Please design the bearing holder for a robot's elbow. One goes into each side plate of the upper arm, from outside, after the shaft is in place.

Distances are from the elbow's middle plane, outward. The side plate is aluminium, from 42 to 48.35 mm, bored 55, with four M4 threads on a 66 mm circle. The 6005 bearing (25 × 47 × 12) lies from 38 to 50 mm. Behind it comes a 2 mm shim, 40 by 46.5 mm, which sets the gears' mesh and has to be easy to change. A gear hub turns just inside 37 mm. The forearm's bracket sweeps past at 58 mm, and a 31 mm spacer on the shaft runs out to it.

At peak torque the shaft loads the bearing with 3.5 kN across and 1.1 kN outward. Four a year, indoors.

The bearing is wider than the plate that holds it, so it needs a cup that carries it inward. I turn it from 6061-T6.

The body is 54.94 mm across to fit the plate's bore and starts at 38 mm, clear of the gear hub. Its 47 mm bore is a sliding fit, so bearing and shim come out by hand when the mesh is set. A 2 mm lip, open to 39 mm, backs the shim and clears the spacer by 4 mm all round. The 1.1 kN thrust shears that lip at 4 MPa.

The flange is 76 across and 5.65 thick, with four holes for M4 button heads. It ends at 54 mm, so the heads still clear the bracket by about 1.8 mm. Across the axis, 3.5 kN on 55 by 6.35 mm of plate is 10 MPa.

The model, in build123d:

```python
"""Elbow cup."""

import math
from build123d import *

T6 = 6.35
CLEAR = {3: 3.4, 4: 4.5, 5: 5.5, 6: 6.6, 8: 9, 10: 11, 12: 13.5}
PILOT_PLAY = 0.06
LEAD_IN = 0.5


def circle_of(diameter, count, start=0):
    """Points evenly spaced on a bolt circle."""
    return [(diameter / 2 * math.cos(a), diameter / 2 * math.sin(a)) for a in (math.radians(start + 360 * k / count) for k in range(count))]


ARM_GAP = 42
ELBOW_BEARING, ELBOW_BEARING_X = (25, 47, 12), 38  # 6005
CUP_BODY, CUP_FLANGE, CUP_END, CUP_LIP, CUP_BOLTS = 55, 76, 54, 39, circle_of(66, 4, 45)
CUP_SHIM = 2


def top(z):
    return Pos(0, 0, z)


def spots(frame, points):
    return [frame * Pos(*p) for p in points]


def outline(points, mode=Mode.ADD):
    """Sketches a polygon; a third number rounds that corner."""
    with BuildSketch() as shape:
        turning = sum(a[0] * b[1] - a[1] * b[0] for a, b in zip(points, [*points[1:], points[0]]))
        Polygon(*[p[:2] for p in (points if turning > 0 else points[::-1])], align=None)
        for x, y, *radius in points:
            if radius and radius[0]:
                fillet(shape.vertices().sort_by_distance((x, y, 0))[0], radius[0])
    add(shape.sketch, mode=mode)


def rod(frame, points, diameter, depth, mode=Mode.ADD):
    """Cylinders that run from the frame's face against its normal."""
    with Locations(*spots(frame, points)):
        Cylinder(diameter / 2, depth, align=(Align.CENTER, Align.CENTER, Align.MAX), mode=mode)


def drill(frame, points, diameter, depth):
    rod(frame, points, diameter, depth, Mode.SUBTRACT)


def chamfered(profile):
    """The corners of a turned profile (diameter, z); a third number chamfers that corner. Gives (radius, z)."""
    corners, out = [Vector(p[0] / 2, p[1]) for p in profile], []
    for k, p in enumerate(profile):
        ways = [(corners[n % len(corners)] - corners[k]).normalized() * p[2] for n in (k - 1, k + 1)] if len(p) > 2 else [Vector()]
        out += [((corners[k] + way).X, (corners[k] + way).Y) for way in ways]
    return out


def turned(profile, mode=Mode.ADD):
    """Revolves a profile about z."""
    with BuildSketch(Plane.XZ) as half:
        outline(chamfered(profile))
    revolve(half.sketch, Axis.Z, mode=mode)


ELBOW_BEARING_END = ELBOW_BEARING_X + ELBOW_BEARING[2]
CUP_SEAT = ELBOW_BEARING_END + CUP_SHIM
ELBOW_CUP = [(ELBOW_BEARING[1], ELBOW_BEARING_X, LEAD_IN), (CUP_BODY - PILOT_PLAY, ELBOW_BEARING_X, LEAD_IN), (CUP_BODY - PILOT_PLAY, ARM_GAP + T6), (CUP_FLANGE, ARM_GAP + T6, LEAD_IN),
             (CUP_FLANGE, CUP_END, LEAD_IN), (CUP_LIP, CUP_END), (CUP_LIP, CUP_SEAT), (ELBOW_BEARING[1], CUP_SEAT)]  # H7: the outer ring slides in it

with BuildPart() as part:
    turned(ELBOW_CUP)
    drill(top(CUP_END), CUP_BOLTS, CLEAR[4], CUP_END - ARM_GAP - T6)

result = part.part
```
